This part carries a gripper's suction cup and connects it to pump, vent valve and pressure sensor at −40 kPa. Its top face, on the tool axis, is the datum.

The top lies flat under a plastic roof. M3 screws come down through the roof at (±14, 0) and reach 6 mm below it; two 2 mm pegs, 2 mm long, stand at (±10, 4). The cup's fitting enters at the centre: M5 thread reaching 6.4 mm down, a 10 mm hexagon resting on the top face, and a 6 × 1 mm O-ring beneath.

Hose fittings have M3 threads, 3 mm long, and 5 mm hexagons, 8 mm below the top. The pump's points to −x at y = −8, the valve's to +x at y = −8, the sensor's to +x at y = 8. A deck lies 11.8 mm down, with a 12.8 × 26.8 mm nest round the tool axis where the part waits during assembly.

A crash pushes the fitting down with 100 N. Build rate: 1,500 yearly.

Four air connections in so small a space are best drilled into one solid block; tees would add joints that can leak. Brass C360 cuts clean small threads. I mill it from bar in two set-ups, drill the passages in a jig and nickel plate it.

The block is 12 × 26 mm and 11 mm high, so it drops into the nest and later clears the deck by 0.8 mm. One 2.5 mm passage runs along y and meets the three hose ports and the cup's hole. Its open end is threaded M3 for a plug.

Two arms reach the roof screws. They are 4.5 mm thick: enough for 1.5 diameters of M3 thread, and thin enough for a slim socket, no more than 7 mm across, to pass over the fittings' hexagons. In a crash each carries 50 N on an 8 mm lever, or about 7 MPa.

The O-ring sits in a recess 0.8 mm deep, so its 1 mm cord is squeezed by a fifth when the hexagon lands.

The model, in CadQuery:

```python
"""Cup holder."""

import math
import cadquery as cq

WALL = 2
RECESS_Z = 48.5
ROOF_Z = RECESS_Z - WALL
TOP_SCREW_X = 14
ROOF_PEGS = [(-10, 4), (10, 4)]
ROOF_PEG_D = 2
SPIGOT_PLAY = 0.2
HOLDER_H, HOLDER_L, HOLDER_W, ARM_L, ARM_W, ARM_T, HOLDER_FILLET = 11, 12, 26, 40, 17, 4.5, 3.5  # a 5 mm socket passes under the arms
GALLERY_Y, GALLERY_Z, GALLERY_D, PORT_THREAD = 8, 38.5, 2.5, 4.5
GALLERIES = [((-HOLDER_L / 2, -GALLERY_Y), (1, 0), HOLDER_L / 2 + 1, PORT_THREAD),
             ((HOLDER_L / 2, -GALLERY_Y), (-1, 0), HOLDER_L / 2 + 1, PORT_THREAD),
             ((HOLDER_L / 2, GALLERY_Y), (-1, 0), HOLDER_L / 2 + 1.5, PORT_THREAD),
             ((0, HOLDER_W / 2), (0, -1), HOLDER_W / 2 + GALLERY_Y + 1.5, 3.75)]
NIPPLE_THREAD_D = 5
NIPPLE_TAP_H = 7.6
NIPPLE_DRILL_D = 4.2
NIPPLE_DRILL_H = 9.4
ORING_SEAT_D = 8.2
ORING_SEAT_H = 0.8


def slope(angle):
    return math.tan(math.radians(angle))


def holder_block(height):
    return cq.Workplane("XY").rect(HOLDER_L, HOLDER_W).extrude(-height).edges("|Z").fillet(0.8)


def is_arm_corner(edge):
    c = edge.Center()
    return math.dist((abs(c.x), abs(c.y)), (HOLDER_L / 2, ARM_W / 2)) < 0.01


def gallery(x, y, dx, dy, level, depth, thread):
    """A drilled gallery with its wider port, running from (x, y) along (dx, dy)."""
    r = GALLERY_D / 2
    plane = cq.Plane(origin=(x, y, level), xDir=(0, 0, 1), normal=(-dy, dx, 0))
    return (
        cq.Workplane(plane)
        .polyline([(0, 0), (3 / 2, 0), (3 / 2, thread), (r, thread), (r, depth), (0, depth + r * slope(31))])
        .close()
        .revolve(360, (0, 0), (0, 1))
    )


def make_cup_holder():
    """Cross-drilled block that hangs under the shell's roof and joins the cup to pump, valve and sensor; z = 0 is its top"""
    level = GALLERY_Z - ROOF_Z
    arms = (
        cq.Workplane("XY")
        .slot2D(ARM_L, ARM_W)
        .extrude(-ARM_T)
        .union(holder_block(ARM_T))
        .edges("|Z")
        .filter(is_arm_corner)
        .fillet(HOLDER_FILLET)
    )
    holder = (
        arms.union(holder_block(HOLDER_H))
        .faces(">Z")
        .workplane(origin=(0, 0, 0))
        .pushPoints([(-TOP_SCREW_X, 0), (TOP_SCREW_X, 0)])
        .hole(3)
        .pushPoints(ROOF_PEGS)
        .hole(ROOF_PEG_D + SPIGOT_PLAY)
        .pushPoints([(0, 0)])
        .cboreHole(NIPPLE_THREAD_D, ORING_SEAT_D, ORING_SEAT_H, NIPPLE_TAP_H)
        .pushPoints([(0, 0)])
        .hole(NIPPLE_DRILL_D, NIPPLE_DRILL_H)
    )
    for (x, y), (dx, dy), depth, thread in GALLERIES:
        holder = holder.cut(gallery(x, y, dx, dy, level, depth, thread))
    return holder


result = make_cup_holder()
```
